Two of these sliding jaws carry the fingers of a small air gripper, so 2,000 are needed a year. Measured from the guide line and the gripper's centre, jaws shut: the finger face is 4.9 mm up, with a 5.69 mm key, an M2 screw at 2.5 and a 2 mm dowel at 7.5. Rollers of 1.5 mm bear on each side, 1.1 to 2.7 mm above and below the line, on planes that form a 105° V with its apex 0.77 mm from the jaw's middle plane. A hardened 2 mm pin drives the jaw about 3.1 mm outward; its axis leaves the centre 5.26 mm below the line, at 45°, its wedge ends 3.75 mm along it and its tip lies at 10.95. A 1.6 mm screw crosses the centre 2.6 mm up. The channel is 6 mm wide with its floor 7.5 mm down, and the jaw must stay within 13.25 mm of centre when open. The finger takes 18 N at 38 mm above its face.

The rollers need a hard surface, while the core is better left tough, so the jaw is milled from 16MnCr5, case-hardened and then ground on tracks, flanks and finger face. Both jaws run in one guide, so they are ground together as a pair.

Each track is 5.4 mm wide and stops at a flat floor, 1.08 mm from the guide line, just inside the rollers' contact. That leaves a 3.2 mm web, and 0.55 mm on each side of the pin's hole. The hole is 2.1 mm, so a slight misalignment doesn't bind the pin, and it ends 0.3 mm beyond the pin's tip, so the pin can't creep out. The inner end is cut at 45° to clear the wedge by 0.2 mm, with a half-round relief of 1 mm radius for the cross screw. A lead-in at the outer end of each track lets the rollers enter.

The model, in build123d:

```python
"""Jaw. Origin: on the guide line, at the inner end, which is 0.1 mm from the gripper's centre when shut; z runs up to the finger face.

Heights such as GUIDE_Z and JAW_TOP count from the gripper's mounting face, 20.6 mm below the guide line.
"""

from math import cos, radians, sin, tan
from build123d import *

M2 = (2, 0.4)
DRILL_POINT = 118
MOUTH = 0.1  # countersink at tapped and reamed holes
EDGE = 0.2
LEAD_IN = 0.3
RAMP = tan(radians(30))
TAP_LEAD = 3
JAW_STROKE = 3.15  # of each jaw
STROKE = JAW_STROKE + 0.1  # of the piston, which first takes up the drive pins' play
CHANNEL_Z = 13.1
GLAND_W = 1.2
RING_Z = 0.6
RING_T = 0.64
CAP_T = 2
CAP_Z = RING_Z + RING_T
PISTON_T = 2.5
SOCKET_DEEP = 1.3
FLOOR_Z = CAP_Z + CAP_T + PISTON_T + STROKE
STEM_BEARING = 1.2
LIP_T = 0.35
FLOOR_T = LIP_T + GLAND_W + STEM_BEARING
PIN_D = 2
PIN_L = 10
PIN_ANGLE = 45
PIN_FOOT, PIN_FACE = 0.95, 3.75
PIN_GAP, PIN_END = 0.2, 0.3  # when shut: wedge to jaw, and a pin's tip to the end of its hole, which keeps the pin from creeping out
JAW_HOLE = PIN_FOOT + PIN_L + PIN_END - PIN_FACE - PIN_GAP
PIN_PLAY = 0.1  # in the jaw: takes up 0.75 degrees, or 0.045 to either side, between the wedge and the guide
PIN_PILOT, REAM_SHORT = 1.7, 0.55  # drilled ahead of a fit
HEAD_GAP = 0.15  # when open, from the wedge's head to the body below it
STEM_L = SOCKET_DEEP + STROKE + FLOOR_T + HEAD_GAP
CROSS_H = 0.2  # the pins' axes cross this far above the underside of the wedge's head
CROSS_SHUT_Z = FLOOR_Z - SOCKET_DEEP + STEM_L + CROSS_H
GUIDE_Z = 20.6
VEE = 105
FLANK = 90 - VEE / 2
SLOPE = tan(radians(FLANK))
JAW_W, JAW_TOP = 5.69, 25.5
JAW_FOOT = CHANNEL_Z + 0.3
JAW_INNER, JAW_OUTER = 0.1, 10  # when shut
JAW_L = JAW_OUTER - JAW_INNER
TRACK_W, WEB = 5.4, 3.2  # behind the lead-in at the outer end; a gripper's two jaws are ground together, alike within 0.002
TRACK_APEX = JAW_W / 2 - TRACK_W / 2 * SLOPE
FINGER_SCREW_X, FINGER_FULL = 2.5 - JAW_INNER, 2
FINGER_THREAD = FINGER_FULL + TAP_LEAD * M2[1]
FINGER_DRILL = FINGER_THREAD + 1.5 * M2[1]
FINGER_DOWEL_X, FINGER_DOWEL_D, FINGER_DOWEL_DEEP = 7.5 - JAW_INNER, 2, 1.5
RELIEF_D = 2  # the shut jaws pass round the preload screw, which crosses the centre
PRELOAD_Z = 23.2


def tap_drill(thread):
    return round(thread[0] - thread[1], 2)


def point_length(d):
    return d / 2 / tan(radians(DRILL_POINT / 2))


def hole(d, deep, pilot=None, drilled=None, mouth=MOUTH, point=True):
    """The room of a hole that runs down from z = 0: d to deep, then its pilot to drilled, with the drill's point or flat."""
    outline = [(0, 0), (d / 2 + mouth, 0), (d / 2, -mouth), (d / 2, -deep)]
    outline += [(pilot / 2, -deep), (pilot / 2, -drilled), (0, -drilled - point * point_length(pilot))] if pilot else [(0, -deep)]
    return Solid.revolve(Face(Wire.make_polygon([(r, 0, z) for r, z in outline])), 360, Axis.Z)


def tapped(thread, deep, drilled):
    return hole(thread[0], deep, tap_drill(thread), drilled)


def pin_plane(cross, along, side=1):
    """Square to a drive pin, so far along it from the point where the pins' axes cross."""
    way = Vector(side * sin(radians(PIN_ANGLE)), 0, cos(radians(PIN_ANGLE)))
    return Plane(Vector(cross) + way * along, x_dir=(0, 1, 0), z_dir=way)


JAW_CROSS = (-JAW_INNER, 0, CROSS_SHUT_Z - GUIDE_Z)


def jaw_outline(stock=0):
    """(y, z) of one side of the jaw's section from foot to top; stock lies on the faces that are ground."""
    side, top, foot = JAW_W / 2 + stock, JAW_TOP - GUIDE_Z + stock, JAW_FOOT - GUIDE_Z
    apex = TRACK_APEX + stock / cos(radians(FLANK))
    web, edge = WEB / 2 + stock, EDGE + 2 * stock
    rim, floor = (side - apex) / SLOPE, (web - apex) / SLOPE
    return [(side - EDGE - stock, foot), (side, foot + EDGE + stock), (side, -rim), (web, -floor), (web, floor), (side, rim),
            (side, top - edge), (side - edge, top)]


with BuildPart() as jaw:
    with BuildSketch(Plane.YZ):
        Polygon(*jaw_outline(), *[(-y, z) for y, z in reversed(jaw_outline())], align=None)
    extrude(amount=JAW_L)
    # lead-in for the rollers at the outer end of each track
    end = jaw.faces().sort_by(Axis.X)[-1]
    chamfer(end.edges().filter_by(lambda e: abs(e.center().Z) < TRACK_W / 2), LEAD_IN * RAMP, LEAD_IN, reference=end)
    # slanted face that clears the wedge, and the drive pin's hole
    split(bisect_by=pin_plane(JAW_CROSS, PIN_FACE + PIN_GAP), keep=Keep.TOP)
    with Locations(pin_plane(JAW_CROSS, PIN_FACE + PIN_GAP) * Rot(180, 0, 0)):
        add(hole(PIN_D + PIN_PLAY, JAW_HOLE, mouth=LEAD_IN), mode=Mode.SUBTRACT)
    with Locations(Location((-JAW_INNER, 0, PRELOAD_Z - GUIDE_Z), (90, 0, 0))):
        Cylinder(RELIEF_D / 2, 2 * JAW_W, mode=Mode.SUBTRACT)
    # finger holes; the dowel's pilot breaks into the pin's hole and vents it
    with Locations((FINGER_SCREW_X, 0, JAW_TOP - GUIDE_Z)):
        add(tapped(M2, FINGER_THREAD, FINGER_DRILL), mode=Mode.SUBTRACT)
    with Locations((FINGER_DOWEL_X, 0, JAW_TOP - GUIDE_Z)):
        add(hole(FINGER_DOWEL_D, FINGER_DOWEL_DEEP, PIN_PILOT, FINGER_DOWEL_DEEP + REAM_SHORT, point=False), mode=Mode.SUBTRACT)

result = jaw.part
```
